This is the fixed half of a drone's outrunner motor: it holds the stator and both shaft bearings, and passes 188 N of lift and 6.9 N m of torque to the arm, in dust and spray. Heights are from the mounting face: four M4 bolts come up from below at ±28 mm along the arm and ±25.5 mm across; 6001 bearings (28 mm outside, 8 mm wide) sit at 3 and 30 mm, with the lift pushing the lower one upward; the stator has a 62 mm bore and lies from 18 to 34 mm, with windings 4 mm beyond each end. The turning bell is 104 mm across, its ring begins at 13 mm and its cap leaves room up to 40 mm between 11 and 47 mm from the axis, three 3 mm leads leave towards the aircraft's centre, the mount below reaches 40.5 mm inward and 46.5 mm outward along the arm, is 60 mm wide over its bolt bosses and has a hollow top without a drain, the windings need cooling air, and 4,000 are needed a year.

Tower, stator carrier and floor come as one A380 die casting. The stator seat and bearing seats are then turned, so the air gap doesn't depend on the casting.

The lower bearing enters from below and the lift presses it against a shoulder at 11 mm. The upper one stands 0.1 mm clear of its own shoulder, so the two can't fight. Both seats are 28.02 mm: the outer rings slide in and are bonded, and no fitting force passes the balls.

The stator sits on a ledge at 18 mm and is bonded too. The torque makes only 223 N at its bore, spread over some 3,100 mm². Six ribs tie its thin carrier to the 35 mm tower.

The bolts thread into 11 mm high bosses, which end 3 mm below the windings. A 12 mm rim stops 1 mm short of the turning ring to keep coarse dirt out, with a 16 mm notch for the leads. Four 10 mm holes pierce the 3 mm floor beside the mount and let in air. The floor stays closed outward along the arm: a fifth hole there, 42 mm out, would lie over the mount's hollow top, so it would let in no air, and spray that ran through it would stand under the lower bearing.

The model, in FreeCAD:

```python
"""Motor base."""

import math
import FreeCAD as App
import Part
from FreeCAD import Vector

DRAFT = 1
MOUNT_BOLT_X = 28
MOUNT_BOLT_Y = 25.5
MOTOR_BOLTS = [(i * MOUNT_BOLT_X, j * MOUNT_BOLT_Y) for i in (-1, 1) for j in (-1, 1)]
MOTOR_D, BASE_FLOOR, BASE_RIM_H, BASE_BOSS_H = 104, 3, 12, 11
TOWER_D, TOWER_H, TOWER_BORE = 35, 38, 24
BEARING_D = 28
BEARING_W = 8
BEARING_SEAT, BEARING_FLOAT = BEARING_D + 0.02, 0.1  # H7: the outer rings slide in and are bonded; the upper one stands clear of its shoulder
BEARINGS_Z = (BASE_FLOOR, TOWER_H - BEARING_W)
STATOR_BORE = 62
STATOR_Z = 18
STATOR_H = 16
CARRIER_H = STATOR_Z + STATOR_H + 2
PHASE_NOTCH_W = 16


def holes(places, d, z0, z1):
    return [Part.makeCylinder(d / 2, abs(z1 - z0), Vector(x, y, min(z0, z1))) for x, y in places]


def bosses(places, d, z0, z1, draft=DRAFT):
    """Drafted bosses or cored holes, d across at z0 and narrower towards z1."""
    h = abs(z1 - z0)
    tip = d / 2 - h * math.tan(math.radians(draft))
    return [Part.makeCone(d / 2, tip, h, Vector(x, y, z0), Vector(0, 0, z1 - z0)) for x, y in places]


def drafted(size, z0, z1, at=(0, 0), draft=DRAFT, turn=0):
    """A block of that size at z0, narrower towards z1."""
    h = abs(z1 - z0)
    inset = h * math.tan(math.radians(draft))
    x, y = size[0] / 2, size[1] / 2
    # the wedge narrows along its y axis, which is then stood up along z
    block = Part.makeWedge(-x, 0, -y, -y + inset, -x + inset, x, h, y, y - inset, x - inset)
    block.rotate(Vector(0, 0, 0), Vector(1, 0, 0), 90 if z1 > z0 else -90)
    block.rotate(Vector(0, 0, 0), Vector(0, 0, 1), turn)
    block.translate(Vector(at[0], at[1], z0))
    return block


def turned(profile):
    """The solid of a profile of (radius, place along the axis)."""
    points = [Vector(r, 0, h) for r, h in profile]
    face = Part.Face(Part.makePolygon(points + points[:1]))
    return face.revolve(Vector(0, 0, 0), Vector(0, 0, 1), 360)


def polar(r, angle):
    return r * math.cos(math.radians(angle)), r * math.sin(math.radians(angle))


CARRIER_SEAT = STATOR_BORE - 0.06
BASE_VENTS = [polar(42, a) for a in (75, 105, 255, 285)]  # beside the mount: none over its hollow top, which has no drain

r, seat, bore = MOTOR_D / 2, CARRIER_SEAT / 2, TOWER_BORE / 2
low, high, ring = BEARINGS_Z[0] + BEARING_W, BEARINGS_Z[1] - BEARING_FLOAT, BEARING_SEAT / 2
lead_in = [(ring, TOWER_H - 0.5), (ring + 0.5, TOWER_H)]
lead_out = [(ring + 0.5, 0), (ring, 0.5)]
profile = [*lead_out, (ring, low), (bore + 0.4, low), (bore, high), (ring, high), *lead_in,
           (TOWER_D / 2 - 0.6, TOWER_H), (TOWER_D / 2, BASE_FLOOR), (seat - 3.6, BASE_FLOOR), (seat - 2.8, CARRIER_H),
           (seat - 0.5, CARRIER_H), (seat, CARRIER_H - 0.5), (seat, STATOR_Z), (seat + 1.2, STATOR_Z),
           (seat + 1.5, BASE_FLOOR), (r - 2.8, BASE_FLOOR), (r - 2.5, BASE_RIM_H), (r - 0.3, BASE_RIM_H), (r, 0)]

base = turned(profile)
added = [drafted((13, 2.6), BASE_FLOOR - 1, 26, polar(22.5, a), turn=a) for a in range(0, 360, 60)]
added += bosses(MOTOR_BOLTS, 9, BASE_FLOOR, BASE_BOSS_H)
added += [drafted((7, 7.5), BASE_FLOOR - 1, BASE_BOSS_H, (0.9 * x, 0.9 * y), turn=math.degrees(math.atan2(y, x))) for x, y in MOTOR_BOLTS]
base = base.multiFuse(added).removeSplitter()

cuts = [drafted((12, PHASE_NOTCH_W), BASE_RIM_H, BASE_FLOOR, (-r, 0), draft=3)]
cuts += bosses(BASE_VENTS, 10, 0, BASE_FLOOR, 3)
cuts += holes(MOTOR_BOLTS, 4, 0, BASE_BOSS_H)
base = base.cut(cuts).removeSplitter()

result = base
Part.show(result)
```
